- Keeps the five ribs of a posed figure's hand apart. There are four gaps per hand, each 10 mm, and eight pieces a year.
- Datum: the wrist bolt. x points to the back of the hand, z up toward the arm.
- The palm board lies against the ribs' front edges at x = -16.
- Two 6 mm pins run through all ribs at x = -6.5, z = -34.5 and -78.
- The wrist block turns about the datum with a radius of 21 mm.
- The knuckle bolt is at (4, -112). Finger ends of 10 mm radius turn round it in all four gaps. The fingers fold toward the palm, up to 109° from straight.
- In the gap beside the thumb, an M4 lock nut and a 9 mm washer sit at (3, -52). They are slid in from the back of the hand while the screw is driven.
- Load: a light handshake, 0.5 kg.

With so little load, the neighbours' movements shape this piece. It is birch plywood, routed, and faced to 9.95 mm so that nine layers in a stack don't grow.

The top at z = -26 clears the wrist block's 21 mm by 5. The foot at -90 stays 12 mm above the finger ends, which reach up to -102. A fist comes nearer: at 109° the foot's front corner lies 14.3 mm from the finger's middle line, and the finger takes 9.5 of that, which leaves 4.8. The front edge at x = -16 gives the palm board a glue face level with the ribs. The back edge stops at x = 3, which puts the pins in the middle of a 19 mm strip.

A notch opens toward the back of the hand, 14 mm high at its floor and wider at its mouth, and 10 deep. Washer and nut go in there, with 9 mm of wood left behind them. Only one gap per hand needs it, but all eight pieces get it: one cutting file, and no wrong one to pick at assembly.

The part in build123d (millimetres):

```python
"""Palm spacer, drawn flat about the wrist bolt: y here is the hand's z, and the thickness runs along z."""

import math
from build123d import *

Z = Vector(0, 0, 1)
PLY = 10
PLAY = 0.05  # between the layers of a stack, and between two stacks that mesh: a glue line, or the play that the bolt closes
INSIDE_R = 3.5
SHARP_ENOUGH = math.sin(math.radians(18))  # a slighter inside corner needs no radius
LEAD_IN = 0.6
DOWEL_HOLE = 6.1
PALM_X = -16
PALM_TOP = -26
PALM_FOOT = -90
PALM_SPACER = [(PALM_X, PALM_FOOT), (3, PALM_FOOT), (3, -62), (-7, -59), (-7, -45), (3, -42), (3, PALM_TOP), (PALM_X, PALM_TOP)]
PALM_DOWELS = [(-6.5, -34.5), (-6.5, -78)]


def outline(corners):
    """The sketch of an outline, with the cutter's radius in its inside corners."""
    circles = [(Vector(u, v), r[0] if r else 0) for u, v, *r in corners]
    if sum(a.cross(b).Z for (a, _), (b, _) in zip(circles, circles[1:] + circles[:1])) < 0:
        circles.reverse()
    runs = []
    for (a, ra), (b, rb) in zip(circles, circles[1:] + circles[:1]):
        outward = (b - a).normalized().rotate(Axis.Z, -math.degrees(math.acos((ra - rb) / (b - a).length)))
        runs.append((a + outward * ra, b + outward * rb))
    inside = []
    with BuildSketch() as sketch:
        with BuildLine():
            for (_, r), (a, b), (c, d) in zip(circles, runs[-1:] + runs, runs):
                if r:
                    TangentArc(b, c, tangent=b - a)
                elif (b - a).normalized().cross((d - c).normalized()).Z < -SHARP_ENOUGH:
                    inside.append(c)
                Line(c, d)
        make_face()
        if inside:
            fillet([v for v in sketch.vertices() if any((Vector(v) - c).length < 0.001 for c in inside)], INSIDE_R)
    return sketch.sketch


def faced(corners, thickness=PLY, play=PLAY):
    """A plate that is faced to size on both sides."""
    extrude(Pos(0, 0, play / 2) * outline(corners), amount=thickness - play, dir=Z)


def led_in_hole(diameter, places, sunk=0):
    box = solid().bounding_box()
    with Locations(*[Pos(*p, z) * Rot(turn, 0, 0) for p in places for z, turn in ((box.max.Z - sunk, 0), (box.min.Z + sunk, 180))]):
        CounterSinkHole(diameter / 2, diameter / 2 + LEAD_IN, counter_sink_angle=90)


def dowel_holes(*places):
    led_in_hole(DOWEL_HOLE, places)


with BuildPart() as part:
    faced(PALM_SPACER)
    dowel_holes(*PALM_DOWELS)

result = part.part
```
